The thumb slides this piece 8 mm along a slot to lock a pair of pliers shut. Depths are from the outer face of the near ear, inward.

- Near ear, 0 to 2.28 mm, and far ear, 15.5 to 17.8 mm: both have slots 5.4 mm wide.
- A nylon washer (5.3 × 10 × 1 mm) lies on the near ear, under the thumb piece.
- Behind the near ear: a nylon ring (5.2 × 8 × 3 mm), then a coil spring 7.2 mm across, free length 10.5 mm, 3.4 N/mm, solid at 4.8 mm. It should pinch the ear with 12 to 16 N.
- A DIN 6799 size 4 clip, 0.7 mm thick, holds the spring.
- From 13.0 to 15.3 mm a hook on the other handle catches the piece, with about 23 N sideways. The clip must stay clear of it.

Salt water and wet thumbs; 20,000 a year.

One headed pin does the whole job: thumb piece, guide and bolt. Stainless 316 heads well and withstands salt. The blank is cold headed, the clip's groove is rolled in, and the piece is tumbled bright and passivated.

The stem is 5 mm across, 0.2 mm clear on each side of the slots. It is 19.5 mm long, so it passes the hook and both ears and is guided on either side of the load.

The groove sets the pinch. Its loaded flank lies 13.3 mm under the head. Washer, ear, ring and clip take 1 + 2.28 + 3 + 0.7 mm of that, which leaves the spring 6.3 mm. It is then squeezed by 4.2 mm and presses with 4.2 × 3.4 = 14 N. The clip ends 12.3 mm inside the datum, clear of the hook.

The head is a low dome, 9 mm wide and 3 mm high, within the washer's edge.

CAD program (FreeCAD, mm):

```python
"""Lock button."""

import math

import FreeCAD as App
import Part
from FreeCAD import Vector

BUTTON_D = 9
BUTTON_H, BUTTON_RIM, STEM_D, STEM_L = 3, 0.8, 5, 19.5
CLIP = (4, 9, 0.7)
GROOVE_Z, GROOVE_W = -13.3, CLIP[2] + 0.05  # its loaded flank, from under the button's head


def button_blank():
    """The lock button as headed."""
    rise = BUTTON_H - BUTTON_RIM
    dome_r = ((BUTTON_D / 2) ** 2 + rise**2) / (2 * rise)
    half = math.asin(BUTTON_D / 2 / dome_r) / 2
    crown = Vector(dome_r * math.sin(half), 0, BUTTON_H - dome_r * (1 - math.cos(half)))
    top = Vector(0, 0, BUTTON_H)
    rim = Vector(BUTTON_D / 2, 0, BUTTON_RIM)
    dome = Part.Arc(top, crown, rim).toShape()
    sides = Part.makePolygon([
        rim,
        Vector(BUTTON_D / 2, 0, 0),
        Vector(STEM_D / 2, 0, 0),
        Vector(STEM_D / 2, 0, -STEM_L),
        Vector(0, 0, -STEM_L),
        top,
    ])
    profile = Part.Face(Part.Wire([dome] + sides.Edges))
    blank = profile.revolve(Vector(0, 0, 0), Vector(0, 0, 1), 360)
    end_edges = [e for e in blank.Edges if e.BoundBox.ZMax < -STEM_L + 0.01]
    return blank.makeFillet(0.7, end_edges)


def make_washer(bore, outside, thickness):
    return Part.makeCylinder(outside / 2, thickness).cut(Part.makeCylinder(bore / 2, thickness))


result = button_blank().cut(make_washer(CLIP[0], CLIP[1], GROOVE_W).translated(Vector(0, 0, GROOVE_Z)))
Part.show(result)
```
